The top member of a screw press. Datum: press axis on its underside; x across, y to the rear.

- Upright plates, inner faces 622.6 mm apart: three M12 bolts each at y = -110, 40.5 and 191, 19 mm up. The plate is lowered between them with the press head hanging on it. Their foot bolts stay slack until its bolts have drawn them to its length.
- Below: a cylinder head with a 79.85 mm spigot, 5 mm high, and six M10 on 236, the first at 30°. A 68 mm brake rises through the middle.
- Two 40 mm columns at (±150, 120) enter 5 mm; M12 bolts from above.
- A 100 mm square motor, its corners chamfered 8 mm, hangs through at x = 209.1 and shifts ±6 along x. Its carrier has M8 at ±45, ±72 from there.
- Belt cover: M6 at x = -58 and 120. Brake lead: 3 mm, at (128, 76).
- Thrust: 15 kN upwards. 12 a year.

The plate is a beam under 15 kN. In 38.1 mm S235, 381 mm deep, the section through the axis keeps 281 mm of steel beside its holes. Stress is 15,000 x 622.6 / 4 / (281 x 38.1² / 6) = 34 MPa, and the plate bows about 0.26 mm. At 25.4 mm it would bow about 0.9 mm.

It is sawn from flat bar. The ends, the 80 mm bore, the column seats and the motor window are milled in one set-up, because they place screw, columns and belt relative to each other. Four 6.6 mm through holes hold it on the mill.

The window is 112 x 104 mm: 6 mm each way for belt tension, 2 mm at the sides. The column seats are 40.03 mm with a lead-in.

Lower end edges have 2 mm chamfers to find their way between the uprights, and four M12 holes take lifting eyes.

The model, in build123d:

```python
"""Head plate. x and y start from the press axis; z is the height above the floor, and the underside lies at z = 1815."""

import functools
from dataclasses import dataclass
from build123d import *

PITCH = {3: 0.5, 4: 0.7, 5: 0.8, 6: 1, 8: 1.25, 10: 1.5, 12: 1.75, 20: 2.5}  # ISO 261
CLEAR = {3: 3.4, 4: 4.5, 5: 5.5, 6: 6.6, 8: 9, 10: 11, 12: 13.5}  # ISO 273, medium
COUNTERBORE = {3: 6.5, 8: 15, 10: 18}
CAP_HEAD = {3: 5.5, 4: 7, 5: 8.5, 6: 10, 8: 13, 10: 16, 12: 18}  # ISO 4762
CAP_KEY = {3: 2.5, 4: 3, 5: 4, 6: 5, 8: 6, 10: 8, 12: 10}
BUTTON_HEAD = {3: 5.7, 4: 7.6, 5: 9.5, 6: 10.5, 8: 14}  # ISO 7380
SUNK_HEAD = {4: 9, 5: 11.2, 6: 13.4, 8: 17.9}  # ISO 10642
SMALL_KEY = {3: 2, 4: 2.5, 5: 3, 6: 4, 8: 5}
CAP = "ISO4762"
BUTTON = "ISO7380"
ONE_WAY = "one-way security screw"
SHEET = 1.9  # 14 gauge steel, for all cladding
LOW = (Align.CENTER, Align.CENTER, Align.MIN)
HIGH = (Align.CENTER, Align.CENTER, Align.MAX)
UP = (0, 0, 1)
DOWN = (0, 0, -1)
BOTH = (-1, 1)


def at(x, y, z, way=UP):
    """A place whose z points along way."""
    return Plane((x, y, z), z_dir=way).location


def circle_of(pcd, count, z=0, start=0, way=UP):
    """Places on a bolt circle."""
    return [Rot(0, 0, start + k * 360 / count) * at(pcd / 2, 0, z, way) for k in range(count)]


def within(frames, places):
    """The places, repeated in each frame."""
    return [frame * place for frame in frames for place in places]


def seen_from(frame, places):
    return [frame.inverse() * place for place in places]


def outline(plane, *corners):
    """A face through corners (u, v). A third number rounds the corner, or chamfers it if negative."""
    with BuildSketch(plane) as sketch:
        Polygon(*[corner[:2] for corner in corners], align=None)
        for u, v, size in [corner for corner in corners if len(corner) > 2]:
            vertex = sketch.vertices().sort_by_distance((u, v, 0))[0]
            fillet(vertex, size) if size > 0 else chamfer(vertex, -size)
    return sketch.sketch


def half_section(*corners):
    """The half section of a round piece, from corners (diameter, z), to revolve about z."""
    return outline(Plane.XZ, *[(corner[0] / 2, *corner[1:]) for corner in corners])


def bore(places, d, depth, start=0):
    """Holes along -z of each place, from start below it."""
    with Locations(*[place * Pos(0, 0, -start) for place in places]):
        Cylinder(d / 2, depth, align=HIGH, mode=Mode.SUBTRACT)


@dataclass
class Screws:
    """A set of like screws; each place is the middle of the face that bears on the work."""

    standard: str
    d: int
    length: int
    places: list

    part = property(lambda self: make_screw(self.standard, self.d, self.length))

    def passing(self, frame, depth, start=0):
        """Clearance holes in the piece that stands at frame."""
        bore(seen_from(frame, self.places), CLEAR[self.d], depth, start)

    def tapped(self, frame, start, depth):
        bore(seen_from(frame, self.places), self.d, depth, start)

    def countersunk(self, frame, depth):
        with Locations(*seen_from(frame, self.places)):
            CounterSinkHole(CLEAR[self.d] / 2, SUNK_HEAD[self.d] / 2, depth, 90)

    def counterbored(self, frame, depth):
        self.passing(frame, depth)
        bore(seen_from(frame, self.places), COUNTERBORE[self.d], self.d + 1, -self.d - 1)

    def threads(self, frame, start, depth, some=slice(None)):
        """The tapped holes of a bought unit that stands at frame."""
        return [thread(place, self.d, start, depth) for place in seen_from(frame, self.places[some])]


def thread(place, d, start, depth, male=False, pitch=None):
    ends = [[round(v, 3) for v in (place * Pos(0, 0, -z)).position] for z in (start, start + depth)]
    return {"male": male, "d": d, "pitch": pitch or PITCH[d], "from": ends[0], "to": ends[1]}


@functools.cache
def make_screw(standard, d, length):
    shank = [(0, -length), (d, -length, -0.1 * d)]
    if standard == CAP:
        top, key, head = d, CAP_KEY[d], [(d, 0), (CAP_HEAD[d], 0), (CAP_HEAD[d], d, -0.1 * d)]
    elif standard in (BUTTON, ONE_WAY):
        top, key, head = 0.55 * d, SMALL_KEY[d], [(d, 0), (BUTTON_HEAD[d], 0), (BUTTON_HEAD[d], 0.1 * d), (1.4 * d, 0.4 * d), (0.85 * d, 0.55 * d)]
    else:
        top, key, head = 0, SMALL_KEY[d], [(d, (d - SUNK_HEAD[d]) / 2), (SUNK_HEAD[d], 0)]
    with BuildPart() as screw:
        revolve(half_section(*shank, *head, (0, top)), Axis.Z)
        with BuildSketch(Plane.XY.offset(top)):
            if standard == ONE_WAY:
                Rectangle(2 * d, 0.2 * d)
            else:
                RegularPolygon(key / 2, 6, major_radius=False)
        extrude(amount=-0.45 * d, mode=Mode.SUBTRACT)
    return screw.part


PORTAL_X = -158
PORTAL_SPAN = 648
SIDE_T = 12.7
INNER = PORTAL_SPAN / 2 - SIDE_T  # from the portal's middle to a side frame
PRESS_Y = 370
PLATE_T, PLATE_D, TABLE_Z, TABLE_FRONT, HEAD_Z, HEAD_FRONT = 38.1, 381, 760, 120, 1815, 150
TOOLING_HOLE = 6.6
PLATE_LEAD_IN = 2
LIFTING_THREAD = 12
COLUMN_X, COLUMN_Y, COLUMN_D, COLUMN_SEAT = 150, 120, 40, 5
CROWN_LOW = 1765
CROWN_PILOT = 80
BELT_SPAN = 209.13
SERVO = 100
SERVO_PLATE_T = 9.53
SERVO_WINDOW = (SERVO + 12, SERVO + 4, 10)
HEAD_TOP = HEAD_Z + PLATE_T
BELT_GUARD_POST = 50
BRAKE_WAY = (128, 76)
BRAKE_WAY_D = 7
PRESS_AT = Pos(PORTAL_X, PRESS_Y, 0)


def lifted(places, by):
    return [place * Pos(0, 0, by) for place in places]


TABLE_BOLTS = Screws(CAP, 12, 35, within([PRESS_AT], [at(u * PORTAL_SPAN / 2, y - TABLE_FRONT, TABLE_Z - PLATE_T / 2, (u, 0, 0)) for u in BOTH for y in (40, PLATE_D / 2, PLATE_D - 40)]))
HEAD_BOLTS = Screws(CAP, 12, 35, within([PRESS_AT], [at(u * PORTAL_SPAN / 2, y - HEAD_FRONT, HEAD_Z + PLATE_T / 2, (u, 0, 0)) for u in BOTH for y in (40, PLATE_D / 2, PLATE_D - 40)]))
COLUMNS_AT = [PRESS_AT * Pos(u * COLUMN_X, COLUMN_Y, 0) for u in BOTH]
SERVO_AT = PRESS_AT * Pos(BELT_SPAN, 0, HEAD_TOP)
COLUMN_BOLTS = Screws(CAP, 12, 55, [column * place for place in (at(0, 0, TABLE_Z - PLATE_T, DOWN), at(0, 0, HEAD_TOP)) for column in COLUMNS_AT])
CROWN_BOLTS = Screws(CAP, 10, 60, within([PRESS_AT], circle_of(236, 6, CROWN_LOW + 11, 30, DOWN)))
TENSION_SCREWS = Screws(CAP, 8, 25, within([SERVO_AT], [Pos(u * 45, v * 72, SERVO_PLATE_T) for u in BOTH for v in BOTH]))
BELT_GUARD_POSTS = within([PRESS_AT], [Pos(x, 0, HEAD_TOP) for x in (-58, 120)])
BELT_GUARD_SCREWS = Screws(BUTTON, 6, 12, lifted(BELT_GUARD_POSTS, BELT_GUARD_POST + SHEET))


def tooling_holes(front):
    return [[u * 260, y - front] for u in BOTH for y in (25, PLATE_D - 25)]


def press_plate(low, front):
    with BuildPart() as plate:
        with Locations((0, PLATE_D / 2 - front, low)):
            Box(2 * INNER, PLATE_D, PLATE_T, align=LOW)
        chamfer(plate.edges().filter_by(Axis.Y).group_by(Axis.Z)[0], PLATE_LEAD_IN)
        bore([Pos(u * 225, y - front, low + PLATE_T) for u in BOTH for y in (25, PLATE_D - 25)], LIFTING_THREAD, 24)
        TABLE_BOLTS.tapped(PRESS_AT, SIDE_T, 29)
        HEAD_BOLTS.tapped(PRESS_AT, SIDE_T, 29)
        COLUMN_BOLTS.passing(PRESS_AT, PLATE_T)
        bore([Pos(x, y, low + PLATE_T) for x, y in tooling_holes(front)], TOOLING_HOLE, PLATE_T)
    return plate.part


def column_seats(places):
    bore(seen_from(PRESS_AT, places), COLUMN_D + 0.03, COLUMN_SEAT)
    with Locations(*seen_from(PRESS_AT, places)):
        Cone(COLUMN_D / 2 + 0.015, COLUMN_D / 2 + 1.015, 1, align=HIGH, mode=Mode.SUBTRACT)


with BuildPart() as plate:
    add(press_plate(HEAD_Z, HEAD_FRONT))
    column_seats([column * at(0, 0, HEAD_Z, DOWN) for column in COLUMNS_AT])
    bore([Pos(*BRAKE_WAY, HEAD_TOP)], BRAKE_WAY_D, PLATE_T)
    bore([Pos(0, 0, HEAD_TOP)], CROWN_PILOT, PLATE_T)
    with BuildSketch(Plane.XY.offset(HEAD_TOP)):
        with Locations((BELT_SPAN, 0)):
            RectangleRounded(*SERVO_WINDOW)
    extrude(amount=-PLATE_T, mode=Mode.SUBTRACT)
    CROWN_BOLTS.tapped(PRESS_AT, HEAD_Z - CROWN_LOW - 11, 27)
    TENSION_SCREWS.tapped(PRESS_AT, SERVO_PLATE_T, 21)
    bore(seen_from(PRESS_AT, BELT_GUARD_POSTS), BELT_GUARD_SCREWS.d, 15)

result = plate.part
```
